- Drives the steering gear of a boat's propeller pod from a worm gear motor.
- Motor shaft: 19.95 mm across, 21.5 mm long above its shoulder, with a 6 mm key that stands 2.5 mm proud for 20 mm. A 28 mm washer and an M8 screw close its end.
- The gear it meets: aluminium, 60 teeth of module 3, 20° pressure angle, face 20 mm wide starting 1 mm above the shoulder. Centres 117 mm.
- Total backlash wanted: 0.3 mm, half from each gear.
- 40 N m in steady use, 60 N m at the peak, both directions, in small movements all day.
- Damp, salty air; grease once a season. Twelve a year.

Centres of 117 mm leave 18 teeth, just enough to hob at 20° without undercut. The same few teeth make all the small movements, so wear and salt decide the metal. I chose 17-4PH stainless steel, aged to about 35 HRC (condition H1025, yield 1,000 MPa). It is hard enough for the wear, and greased it stands the salty air without a coating that teeth would rub off.

The peak of 60 N m puts 2,220 N on a tooth, about 120 MPa at its root. The key sees 6 kN on some 50 mm2, also 120 MPa, and both are light for this steel.

The flanks rule out a softer stainless. They press on the aluminium gear with about 450 MPa at 40 N m and 550 MPa at the peak, and annealed 316, which yields at some 205 MPa, begins to give under a contact pressure of about 370 MPa; it also galls. The aged steel holds to about 1,800 MPa. It is cut from bar that is already aged, which can still be hobbed at this hardness, so no heat treatment moves the teeth or the bore afterwards.

It is 22 mm wide, so it overlaps the other face by 1 mm at each end and height errors don't shorten the contact. It also stands 0.5 mm above the shaft's end, so the washer clamps the pinion and not the shaft.

Over the keyway 10 mm of metal remains below the teeth.

The part in CadQuery (millimetres):

```python
"""Steering pinion, hobbed from 17-4PH stainless steel bar, aged to about 35 HRC (H1025)."""

from math import atan, cos, pi, radians, sin, sqrt, tan
import cadquery as cq


def cosd(a):
    return cos(radians(a))


def tand(a):
    return tan(radians(a))


GEAR_W = 20
MODULE = 3
PINION_TEETH = 18
BACKLASH = 0.3
PINION_BORE = 20
PINION_W = GEAR_W + 2
PINION_KEY = 6
PINION_KEYWAY = PINION_BORE / 2 + 2.8


def spur_gear(teeth, width):
    """Involute teeth of 20 degrees, with one on +x."""
    pitch = MODULE * teeth / 2
    base, root, tip = pitch * cosd(20), pitch - 1.25 * MODULE, pitch + MODULE - 0.02

    def flank(r, side, k):
        pressure = sqrt(max(r * r / base**2 - 1, 0))
        half = (pi * MODULE - BACKLASH) / (4 * pitch) + tand(20) - radians(20) - (pressure - atan(pressure))
        return r * cos(2 * pi * k / teeth + side * half), r * sin(2 * pi * k / teeth + side * half)

    middle = (base + tip) / 2
    wheel = cq.Workplane("XY").moveTo(*flank(root, -1, 0))
    for k in range(teeth):
        wheel = (
            wheel.lineTo(*flank(base, -1, k))
            .threePointArc(flank(middle, -1, k), flank(tip, -1, k))
            .lineTo(*flank(tip, 1, k))
            .threePointArc(flank(middle, 1, k), flank(base, 1, k))
            .lineTo(*flank(root, 1, k))
        )
        if k < teeth - 1:
            wheel = wheel.lineTo(*flank(root, -1, k + 1))
    return wheel.close().extrude(width)


bore = cq.Workplane("XY").circle(PINION_BORE / 2).extrude(PINION_W)
hub_keyway = (
    cq.Workplane("XY")
    .center(0, PINION_KEYWAY / 2)
    .rect(PINION_KEY, PINION_KEYWAY)
    .extrude(PINION_W)
)

result = spur_gear(PINION_TEETH, PINION_W).cut(bore).cut(hub_keyway)
```
